- Links a brake's friction disc to a motor shaft: it must turn with the shaft while the disc slides along it by 0.2 mm.
- Datum: the shaft's shoulder, where 14 mm steps down to 12 mm; z rearward.
- Shaft: 11.98 mm, with a 4 × 4 × 10 key standing 1.5 mm out, centred at z 6.5. The hub is glued to the shaft, against the shoulder; nothing else holds it along the axis.
- Disc: phenolic lining, from z 7.1 to 12.4 at its hole. The hole's form follows this part and may be up to 25 mm across.
- Behind the disc, from z 12.6, lies an armature with a 13 mm bore, which must not touch the hub.
- Torque: 2.2 N m, both ways.
- The disc is slipped on from the rear at assembly.
- 130 °C; 6,000 a year.

The soft partner is the phenolic disc, so the torque is spread over many teeth. Eighteen of them, between radii 10 and 11.5 mm, carry 2,200 / 10.75 = 205 N on about 1.3 × 4 mm each, or some 2 MPa.

Teeth and keyway run along the axis, so the hub is pressed and sintered in steel. A reamer sizes the bore, and the part is blackened.

Only the last 5 mm has teeth, where the disc runs. The first 7 mm is a plain neck of 19.4 mm, which gives the key its length. The hub ends at 12 mm, 0.6 mm short of the armature. A chamfer on the teeth's rear ends, 1 mm across and 0.5 mm along, helps the disc find them. At least 1.6 mm of metal stays over the keyway, at its corners.

The part in FreeCAD (millimetres):

```python
"""Brake hub."""

import math
import FreeCAD as App
import Part
from FreeCAD import Vector

HUB_SEAT_D = 12
HUB_KEY = (4, 10, 2.5, 1.8)
HUB_TEETH = 18
HUB_ROOT_R = 10
HUB_TIP_R = 11.5
HUB_FLANK = (1.15, 0.6)  # half a tooth at root and tip
HUB_NECK = (19.4, 7)
HUB_L = 12
HUB_LEAD = (1, 0.5)  # chamfer on the ends of the teeth: across, along


def polar(r, angle):
    return r * math.cos(math.radians(angle)), r * math.sin(math.radians(angle))


def turned(corners, angle):
    """The corners of an outline, turned about the origin."""
    c, s = polar(1, angle)
    return [(x * c - y * s, x * s + y * c, radius) for x, y, radius in corners]


def repeated(corners, count):
    return [p for k in range(count) for p in turned(corners, 360 / count * k)]


def mirrored(corners):
    """Corners above the x axis, led in by their mirror images below it."""
    return [(x, -y, radius) for x, y, radius in reversed(corners)] + corners


def bend(before, corner, after):
    """Where the rounding of a corner starts, passes and ends."""
    x, y, radius = corner
    here = Vector(x, y, 0)
    a = (Vector(before[0], before[1], 0) - here).normalize()
    b = (Vector(after[0], after[1], 0) - here).normalize()
    half = a.getAngle(b) / 2
    middle = (a + b).normalize()
    return [
        here + a * (radius / math.tan(half)),
        here + middle * (radius / math.sin(half) - radius),
        here + b * (radius / math.tan(half)),
    ]


def outline(corners):
    """A face from corners (x, y, radius)."""
    bends = [bend(corners[k - 1], corner, corners[(k + 1) % len(corners)]) for k, corner in enumerate(corners)]
    edges = []
    for last, points in zip([bends[-1], *bends], bends):
        edges.append(Part.LineSegment(last[-1], points[0]).toShape())
        edges.append(Part.Arc(*points).toShape())
    return Part.Face(Part.Wire(edges))


def keyway(key, bore):
    """DIN 6885, in a hub."""
    return Part.makeBox(key[0], bore / 2 + key[3], HUB_L, Vector(-key[0] / 2, 0, 0))


def spline_teeth():
    """The hub's teeth."""
    root, tip = HUB_FLANK
    return repeated(mirrored([(HUB_TIP_R, tip, 0.3), (HUB_ROOT_R, root, 0.3)]), HUB_TEETH)


def hub_lead():
    """What the chamfer takes off the ends of the hub's teeth."""
    across, along = HUB_LEAD
    base = Vector(0, 0, HUB_L - 2 * along)
    blank = Part.makeCylinder(HUB_TIP_R + across, 2 * along, base)
    return blank.cut(Part.makeCone(HUB_TIP_R + across, HUB_TIP_R - across, 2 * along, base))


neck_d, neck_l = HUB_NECK
teeth = outline(spline_teeth()).translated(Vector(0, 0, neck_l))
hub = teeth.extrude(Vector(0, 0, HUB_L - neck_l))
hub = hub.cut(hub_lead())
hub = hub.fuse(Part.makeCylinder(neck_d / 2, neck_l)).removeSplitter()
hub = hub.cut(Part.makeCylinder(HUB_SEAT_D / 2, HUB_L))
hub = hub.cut(Part.makeCone(HUB_SEAT_D / 2 + 0.3, HUB_SEAT_D / 2, 0.3))
hub = hub.cut(keyway(HUB_KEY, HUB_SEAT_D))

result = hub.removeSplitter()
Part.show(result)
```
